The open outer side of a robot's track must be closed, so that sand does not get in behind the belt. Positions are (along, up) in mm from the point midway between the two wheel axles, on the track plate's outer face.
- Plate: a slot with 36 mm ends round the axles, with M4 threads at (±73, ±22.5).
- Belt: runs round axles at (±125, 0), with inner radius 42 and outer radius 46. Its edge lies 1 mm behind the plate's outer face, and can shift 0.5 each way.
- An M5 button head on a washer stands 3.8 out of the plate at one axle, and moves 3 each way.
- Two trim discs with a hollow 24 mm spigot, 20 inside and 2 long, sit at (±125, 0), and a side panel with 6 mm pegs at (±35, 0).
- A fixed skirt passes 48 above the axles. The cover may stand out 5.
- It must stand knocks from stones.
- 200 are needed each year, both sides alike.

At 200 a year a mould 342 mm long would not pay, so the cover is sintered in PA12, which is tough enough for stones, and painted.

Its outline is the belt's own, a slot with 46 mm ends. The rim is 3 mm wide and stands over the belt's edge with a 1 mm gap. That narrow gap stops stones and coarse grit, but most sand is finer than 1 mm and would still get in. So the back of the rim is flocked after painting: a pile of soft nylon fibres, 2 mm long, stands in a film of glue over the full 3 mm width. As the belt shifts, the gap runs from 0.5 to 1.5 mm; the pile bends and stays on the belt's edge, and is too soft to push the cover away. A ready-made pile strip would not fit, as its backing alone takes up about 0.5 mm. The rim also passes 2 mm under the skirt.

The cover is 4 mm thick but hollowed from behind to a 2 mm wall. At the four screws, round bosses reach back to the plate, so tightening does not bend the wall. The ends, though, reach 98 mm past the screws, and with nothing behind them a push of a few newtons would press the rim on to the belt. So each end has three pads on its back, 8 mm across and 2 mm high, which rest on the plate 30 mm above, below and outward of the axle. Each screw sits in a dimple 17 mm across with a 1.6 mm floor, which sinks most of its head. The outer edge is rounded by 3.5 mm so that it slides past obstacles.

Holes of 24.4 mm centre the discs and also leave room for the moving screw head. Two 6.4 mm holes take the panel's pegs. The shape is symmetrical and fits either side.

The model, in build123d:

```python
"""Track cover."""

import math
from build123d import *

AXLE_Z, WHEELBASE = 56, 250
BELT_R = 46
COVER_T = 4
COVER_WALL = 2
COVER_EDGE = 3.5
DIMPLES = [(y, AXLE_Z + dz) for y in (52, WHEELBASE - 52) for dz in (-22.5, 22.5)]
DIMPLE_D = 17
DIMPLE_FLOOR = 1.6
DIMPLE_BLEND = 5
DISC_SEAT = 24
PANEL_PEGS = (-35, 35)
PAD_D, PAD_R = 8, 30  # pads behind each end, so far from the axle, rest on the plate
CLEAR = {2: 2.4, 2.5: 2.9, 3: 3.4, 4: 4.5, 5: 5.5, 6: 6.6}
DOWN = (Align.CENTER, Align.CENTER, Align.MAX)
FLIP, SIDES = Rot(180, 0, 0), (1, -1)


def top(points, z):
    return [Pos(x, y, z) for x, y in points]


def under(points, z):
    return [Pos(x, y, z) * FLIP for x, y in points]


def bosses(places, d, depth):
    with Locations(*places):
        Cylinder(d / 2, depth, align=DOWN)


def holes(places, d, depth):
    with Locations(*places):
        Cylinder(d / 2, depth, align=DOWN, mode=Mode.SUBTRACT)


def near(vertices, *points):
    return [min(vertices, key=lambda v: math.hypot(v.X - x, v.Y - y)) for x, y in points]


def cover_body():
    with BuildPart() as body:
        with BuildSketch():
            SlotCenterToCenter(WHEELBASE, 2 * BELT_R)
        extrude(amount=COVER_T)
        fillet(body.faces().sort_by(Axis.Z)[-1].edges(), COVER_EDGE)
    return body.part


dimples = [(y - WHEELBASE / 2, z - AXLE_Z) for y, z in DIMPLES]
pads = [(s * (WHEELBASE / 2 + out), up) for s in SIDES for out, up in ((PAD_R, 0), (0, PAD_R), (0, -PAD_R))]
with BuildPart() as dish:
    with BuildSketch(Plane.XZ) as half:
        Polygon((0, DIMPLE_FLOOR), (5, DIMPLE_FLOOR), (DIMPLE_D / 2, COVER_T), (DIMPLE_D / 2 + 1.4, COVER_T + 1), (0, COVER_T + 1), align=None)
        fillet(near(half.vertices(), (5, DIMPLE_FLOOR)), 3)
    revolve(axis=Axis.Z)
with BuildPart() as cover:
    add(cover_body())
    with BuildSketch():
        SlotCenterToCenter(WHEELBASE, 2 * BELT_R - 6)
    extrude(amount=COVER_T - COVER_WALL, mode=Mode.SUBTRACT)  # leaves the rim, whose back is flocked with 2 mm nylon fibres
    bosses(under(dimples, 0), DIMPLE_D + 1, COVER_T - 1)
    bosses(under(pads, 0), PAD_D, COVER_T - 1)
    with Locations(*dimples):
        add(dish.part, mode=Mode.SUBTRACT)
    fillet([e for e in cover.faces().filter_by(Plane.XY).sort_by(Axis.Z)[-1].edges() if e.length < 4 * DIMPLE_D], DIMPLE_BLEND)
    holes(top(dimples, COVER_T), CLEAR[4], COVER_T)
    holes(top([(s * WHEELBASE / 2, 0) for s in SIDES], COVER_T), DISC_SEAT + 0.4, COVER_T)  # centres the disc
    holes(top([(y, 0) for y in PANEL_PEGS], COVER_T), 6.4, COVER_T)

result = cover.part
```
